This is one half of the housing that steers and drives a front wheel. It splits on the plane through the wheel axle and the upright steering axis, whose crossing is the datum. We need 4,000 halves a year.

- Wheel axle: a 6205 bearing each side, inner face 52 mm from the datum, each with a 52 × 7 mm seal or cap outside it.
- Steering axis, upward: a 6205 from 82 mm, 6209s from 106 and 160 mm, then an 85 × 7 mm seal.
- Inside, a bevel gear 132 mm across on the axle and a 71 mm pinion above it, in grease, with an M18 × 1.5 plug.
- A steering arm 20 mm thick bolts to the front at 170 mm up, by two M10 at 64 mm each side.

Each 6209 carries up to 12.5 kN. The next case starts 195.5 mm up, and the tyre is 98 mm outboard. It runs at mud level.

The bearings and gears drop into one half and the other closes over them, so no bearing needs a cover. I make the shape symmetrical about the steering axis. Two equal castings then face each other, and one die serves all 4,000.

Die-cast A380 gives the 5 mm walls, ribs and drafted drums directly. The drum round the gear is 71 mm in radius inside, 5 mm clear of the teeth. Bores are cast 5 mm small and milled to the bearing and seal seats.

The 7 mm flange takes eight M10 bolts. Four of them stand at 117 and 170 mm up, level with the middles of the two 6209s. If a bearing pushes the halves apart, each bolt takes about 6 kN.

Three ribs brace the neck across and two along. The highest is at 150 mm, below the steering arm. Two reamed dowel holes keep the milled halves in line. The neck ends at 192 mm, 3.5 mm short of the next case.

The model, in CadQuery:

```python
"""Knuckle case half.

From the datum, x runs up the steering axis, y along the wheel axle and z out from the split.
"""

import cadquery as cq

X, Y, Z = cq.Vector(1, 0, 0), cq.Vector(0, 1, 0), cq.Vector(0, 0, 1)
PINION_BACK, GEAR_BACK = 82, 52
SHAFT, KINGPIN = 25, 45
BEARINGS = {SHAFT: ("6205", 52, 15, 33.6), KINGPIN: ("6209", 85, 19, 57.6)}  # ISO 15: number, outside, width, inner ring
FLANGE, CASE_WALL, SEAL_W, SEAL_BACK = 7, 5, 7, 12
CASE_HOLE, PLUG, PLUG_BOSS = 10.5, 18, 6  # the plugs are M18 x 1.5
DOWEL_HOLE = 5.98
PORT_END = 82
SWIVEL_SEATS, SWIVEL_END, KNUCKLE_BOLTS_U = (106, 160), 194, (-60, 50, 117, 170)
BOX_BOLT_Y = 64
PLUG_Z = 76


def port(way, end, shaft, seats, **other):
    """A barrel of a case, with grooves (from, width) for a shaft's bearings and its seal."""
    _, d, width, _ = BEARINGS[shaft]
    grooves = [*((s - 0.1, width + 0.2) for s in seats), (end - SEAL_BACK, SEAL_W)]
    return dict(way=way, start=seats[0] - 12, end=end, d=d, wall=4.4, floor=-2, grooves=grooves) | other


DRUMS = [(Y, -54, 54, 76), (X, 20, 84, 45)]
PORTS = [
    port(Y, PORT_END, SHAFT, [GEAR_BACK]),
    port(-Y, PORT_END, SHAFT, [GEAR_BACK]),
    port(X, 100, SHAFT, [PINION_BACK], grooves=[(PINION_BACK - 0.1, BEARINGS[SHAFT][2] + 0.2)]),
    port(X, SWIVEL_END, KINGPIN, SWIVEL_SEATS, start=93, floor=7),
]
# x, y, turn about z, half length at the foot and at the top, height
RIBS = [*((u, 0, 90, 74, 16, 58) for u in (100, 134, 150)), *((85, v, 0, 13, 11, 42) for v in (-13, 13))]


def barrel(way, start, end, r, edge):
    """A drum with drafted ends."""
    lean = r * 0.05240777928304121  # tan of 3 degrees
    return (
        cq.Workplane(cq.Plane((0, 0, 0), -Z, (-Z).cross(way)))
        .polyline([(0, start), (r, start + lean), (r, end - lean), (0, end)])
        .close()
        .revolve(360, (0, 0, 0), (0, 1, 0))
        .edges("%CIRCLE")
        .fillet(edge)
    )


def rod(way, start, d, length):
    return cq.Workplane(cq.Plane(way * start, -Z, way)).circle(d / 2).extrude(length)


def rib(u, v, turn, foot, top, height):
    side = (
        cq.Workplane("XZ")
        .polyline([(-foot, 0), (foot, 0), (top, height), (-top, height)])
        .close()
        .extrude(10, both=True)
    )
    section = (
        cq.Workplane("YZ")
        .polyline([(-2.8, 0), (2.8, 0), (1.4, height), (-1.4, height)])
        .close()
        .extrude(2 * foot, both=True)
    )
    return side.intersect(section).rotate((0, 0, 0), (0, 0, 1), turn).translate((u, v, 0))


# the outside of the casting
case = barrel(*DRUMS[0], 9).union(barrel(*DRUMS[1], 9))
for p in PORTS:
    case = case.union(barrel(p["way"], p["start"], p["end"], p["d"] / 2 + p["wall"], 1.5))
case = case.union(cq.Workplane("XY", origin=(0, 0, PLUG_Z - 4)).circle(14).extrude(PLUG_BOSS + 4, taper=3))
for place in RIBS:
    case = case.union(rib(*place))
case = case.cut(cq.Workplane("XY", origin=(0, 0, -100)).box(800, 800, 200))

flange = (
    cq.Sketch()
    .push([((SWIVEL_END - 4 - 88) / 2, 0)])
    .rect(SWIVEL_END - 4 + 88, 156)
    .reset()
    .vertices("<X")
    .fillet(25)
    .reset()
    .vertices(">X")
    .fillet(12)
    .reset()
)
case = case.union(cq.Workplane("XY").placeSketch(flange).extrude(FLANGE, taper=1.5))

# the rooms
for way, start, end, r in DRUMS:
    case = case.cut(barrel(way, start + CASE_WALL, end - CASE_WALL, r - CASE_WALL, 9 - CASE_WALL))

# The bores as cast, 5 under the bearings' size.
for p in PORTS:
    start = p["start"] + p["floor"]
    if p["floor"] < 0:
        case = case.cut(rod(p["way"], start, p["d"] - 5, p["end"] + 2 - start))
    else:
        case = case.cut(barrel(p["way"], start - 1, p["end"] + 6, (p["d"] - 5) / 2, 1))
case = case.cut(
    cq.Workplane("XY", origin=(0, 0, PLUG_Z - 9)).circle((PLUG - 2.5) / 2).extrude(PLUG_BOSS + 9, taper=3)
)

# The machined grooves for bearings and seals
for p in PORTS:
    for start, width in p["grooves"]:
        case = case.cut(rod(p["way"], start, p["d"], width))

bolts = [(u, v) for u in KNUCKLE_BOLTS_U for v in (-BOX_BOLT_Y, BOX_BOLT_Y)]
case = case.cut(cq.Workplane("XY").pushPoints(bolts).circle(CASE_HOLE / 2).extrude(FLANGE))
case = case.cut(cq.Workplane("XY").pushPoints([(85, 68), (85, -68)]).circle(DOWEL_HOLE / 2).extrude(FLANGE))
case = case.cut(cq.Workplane("XY", origin=(0, 0, PLUG_Z + PLUG_BOSS)).circle(PLUG / 2).extrude(-15))

result = case
```
